Top end of a mesh roller: it joins the roller's tube to a ratchet and runs in the casing. Datum: housing top z = 0, roller axis x = y = 0.

The aluminium tube ends at z = -6.5, bore 27.6 mm. Inside it, three features reach in to radius 9.2: a 6.4 mm wide groove back at -90°, and 1.6 mm ribs at 30° and 150°. A spring anchor, 17.8 mm across, fills the middle of the tube up to z = -8.5 and must be kept from rising out.

The casing's floor, z = 0 to 2.5, has a 28.4 mm hole, with a slightly flared sleeve down to z = -3. The hub goes in from above. A lid sits at z = 11.5. The pawl is 8 mm high, from z = 2.6, and engages on the +x axis from radius 14.7 outward; it blocks clockwise turning only.

Worst case: 7.9 N m and 200 N sideways. Mesh leaves at a radius up to 19.8 mm and may run out 6 mm at most before the lock catches. We build 60,000 a year.

Tooth count comes first. Twenty teeth would let out 19.8 × 0.314 = 6.2 mm of mesh, which is too much. Twenty-four let out 5.2 mm.

The teeth are 2 mm deep, from radius 14.5 to 16.5, with a radial flank against pay-out and a long slope the other way. At 7.9 N m the flank takes about 510 N on 1.8 × 8 mm, or 35 MPa. Acetal bears that and runs on the casing without oil.

The ring of teeth is wider than the casing's hole, so it can't drop through, and it turns 0.1 mm above the floor. Below it a 28 mm journal turns in the hole. Then an 18 mm long plug, 27.4 mm across, enters the tube. Three gaps in the plug fit over the groove's back and the ribs and carry the torque.

The plug is hollow, which leaves room for the spring's anchor, and a 2.5 mm web 2 mm above the anchor shuts it in. The journal is cored from the top to keep walls even.

The model, in CadQuery:

```python
"""Ratchet hub."""

from math import cos, radians, sin, tan
import cadquery as cq

FINE = 0.75
PLAY = 0.2
WALL, FLOOR, INSIDE_R = 2.2, 2.5, 0.6
CAP_H = 26
HOUSING_H = 808
HEAD_Z = CAP_H + HOUSING_H
MESH_Z = 27
MESH_H = 800
TUBE_D, TUBE_WALL, TUBE_H = 30, 1.2, 801
KEY_R, KEY_W, RIB_W, RIBS_AT = 9.2, 6.4, 1.6, (30, 150)  # the groove's back and two ribs, inside the tube
HUB_H = 18
MID_Z = MESH_Z + MESH_H / 2
TUBE_Z, PLUG_D = MID_Z - TUBE_H / 2, TUBE_D - 2 * TUBE_WALL - PLAY
TEETH, TIP_R, ROOT_R, RATCHET_Z, RATCHET_H, JOURNAL_D = 24, 16.5, 14.5, 2.6, 8, 28
TOOTH = 360 / TEETH


def slope(degrees):
    return tan(radians(degrees))


def polar(r, degrees):
    return r * cos(radians(degrees)), r * sin(radians(degrees))


def level(z, way=1):
    return cq.Plane((0, 0, z), (1, 0, 0), (0, 0, way))


def peg(d, z0, z1, tip=0):
    """Round boss or hole, d across at z0 and narrowing toward z1, where tip rounds the edge."""
    pin = cq.Workplane(level(z0, z1 - z0)).circle(d / 2).extrude(abs(z1 - z0), taper=FINE)
    if tip:
        pin = pin.faces(">Z" if z1 > z0 else "<Z").edges().fillet(tip)
    return pin


def keyways(body, z0, z1):
    """The gaps in a hub's plug that take the back of the tube's groove and its two ribs."""
    for angle, wide in ((-90, KEY_W), *[(angle, RIB_W) for angle in RIBS_AT]):
        gap = (
            cq.Workplane(level(z0))
            .center(KEY_R + 3.5, 0)
            .rect(8, wide + 2 * (PLAY + HUB_H * slope(FINE)))
            .extrude(z1 - z0, taper=FINE)
            .rotate((0, 0, 0), (0, 0, 1), angle)
        )
        body = body.cut(gap)
    return body


# its steep flanks stop the pay-out, which is clockwise from above
end = TUBE_Z + TUBE_H - HEAD_Z
hub = (
    cq.Workplane(level(RATCHET_Z))
    .polyline([polar(r, k * TOOTH + a) for k in range(TEETH) for r, a in ((ROOT_R, 0), (TIP_R, 0), (TIP_R, 2))])
    .close()
    .extrude(RATCHET_H)
    .union(peg(JOURNAL_D, RATCHET_Z, end))
    .union(peg(PLUG_D, end, end - HUB_H, tip=INSIDE_R))
    .cut(peg(JOURNAL_D - 2 * WALL, RATCHET_Z + RATCHET_H, end + FLOOR, tip=INSIDE_R))
    .cut(peg(PLUG_D - 2 * FLOOR, end - HUB_H, end, tip=INSIDE_R))
)
hub = keyways(hub, end - HUB_H, end)

result = hub
```
